The track frames of our field robot are bolted to the sides of a hull made of 3 mm steel. At the rear fixing, one M10 bolt passes through the wall, with its head inside. I need a stiffener behind that wall so that the bolt doesn't buckle it.

Measure from the bolt's axis. The floor is 57 mm below, with an inner bend radius of 3 mm where it meets the wall. An air inlet starts 76 mm above. A drive bracket comes within 25 mm in front, and a cable gland's nut within 33 mm behind. The battery's support is 25 mm in from the wall.

With the whole robot on one roller, 1,500 N acts 125 mm outside the wall. Allow half of that moment here, 95 Nm. We need ten a year.

The wall bends inward and outward around the bolt, so the stiffener needs depth at right angles to it. I fold a channel from 3 mm S235, 40 mm wide and 18 mm deep. Its web lies flat on the wall for welding, and the bolt head sits on the web. The flanges point inward and stay 7 mm clear of the battery's support.

It is 118 mm long, from 53 mm below the bolt to 65 mm above. The 4 mm left over the floor clears the hull's inner bend. The bolt has an 11 mm hole.

The larger share of the moment is 95 × 65 / 118 = 52 Nm. At the hole the channel's section modulus, with its rounded folds, is about 430 mm³, so the stress is about 121 MPa, about half the yield of S235, before the wall helps. Laser cutting and two folds need no tooling. It is powder-coated with the welded hull.

The model, in build123d:

```python
"""Rear rib."""

from build123d import *

CLEAR = {3: 3.4, 4: 4.5, 5: 5.5, 6: 6.6, 8: 9, 10: 11}
TIES = [(-125, 150), (120, 132), (120, 185), (205, 135)]
RIB, RIB_Z0, RIB_TOP = (40, 18), 97, 215  # width and depth; heights of its lower and upper end above the ground
HULL_T = 3
HULL_R = 3
RIGHT = (1, 0, 0)
ON = (Align.CENTER, Align.CENTER, Align.MIN)
CUT = Mode.SUBTRACT


def bent_strip(path, t, r, plane):
    """The section of a folded sheet. One face follows path, the metal lies to its left, r is the inner radius."""
    points = [Vector(*p) for p in path]
    ways = [(b - a).normalized() for a, b in zip(points, points[1:])]
    lefts = [Vector(-w.Y, w.X) for w in ways]
    others = [p + (a + b) * (t / (1 + a.dot(b))) for p, a, b in zip(points, lefts[:1] + lefts, lefts + lefts[-1:])]
    with BuildSketch(plane) as strip:
        Polygon(*others[::-1], *points, align=None)
        for k in range(1, len(points) - 1):
            turns_left = ways[k - 1].cross(ways[k]).Z > 0
            for corner, radius in ((points[k], r + t * turns_left), (others[k], r + t * (not turns_left))):
                fillet(strip.vertices().sort_by_distance(corner)[0], radius)
    return strip.sketch


RIB_Y = sorted({y for y, _ in TIES})


def make_hull_rib(y):
    """A channel welded inside the wall behind the fixing at y; it spreads the moment of a track frame over the wall. x is the height above the ground, with the rear bolt at x = 150; z = 0 on the wall's inner face, and z points into the hull"""
    half, depth = RIB[0] / 2, RIB[1]
    with BuildPart() as rib:
        extrude(bent_strip([(-half, depth), (-half, 0), (half, 0), (half, depth)], HULL_T, HULL_R, Plane.YZ.offset(RIB_Z0)), RIB_TOP - RIB_Z0, dir=RIGHT)
        with Locations(*[(z, 0) for tie_y, z in TIES if tie_y == y]):
            Cylinder(CLEAR[10] / 2, HULL_T, align=ON, mode=CUT)
    return rib.part


result = [make_hull_rib(y) for y in RIB_Y[:1]][0]
```
